Twelve door locks in a kiosk each need a catch on a steel post. From the lock's axis, the post's face is 35.5 mm away, the door's edge 30, and a cam 18 mm wide reaches 30. With the door shut, the catch must fill the 4.6 mm between the door's folded rim and the cam, less a little play, and stop the rim. The lock's barrel has a radius of 9.5 mm. Someone may pull at the door with 500 N per lock. The same piece is to serve as four ledges inside hanging panels of 2 kg, which have 20 mm of depth, as three stops round a waste bin, and as one finger pull. That makes 3,000 a year.

One small plate can do all four jobs if it is sized for the tightest. Inside the panels it may stand out less than 20 mm, so I make it 18. At a lock its tip is then 17.5 mm from the axis, 8 clear of the barrel, and 12.5 mm of it reaches in past the door's edge, where the cam hooks behind it.

It is 4 mm thick, which leaves the cam 0.6 mm of play. Under a pull the cam bends and bears on the plate's tip, so 500 N acts up to 18 mm from the post; over a root 50 mm long that gives 68 MPa, still easy for mild steel.

The plates are laser cut from sheet, nested with other work, so 3,000 a year need no press tool. The long straight edge is welded on, except at the bin: there the plate lies flat with that edge toward the bin, and is welded at its two short ends. The two free corners are rounded to 3 mm, as hands pass them. A folded angle with screws would need holes in the posts and could shift.

CAD program (CadQuery, mm):

```python
"""Keeper."""

import cadquery as cq

KEEPER = (18, 50, 4)

w, h, t = KEEPER
result = (
    cq.Workplane("XY")
    .box(w, h, t, centered=(False, True, False))
    .edges("|Z and >X")
    .fillet(3)
)
```
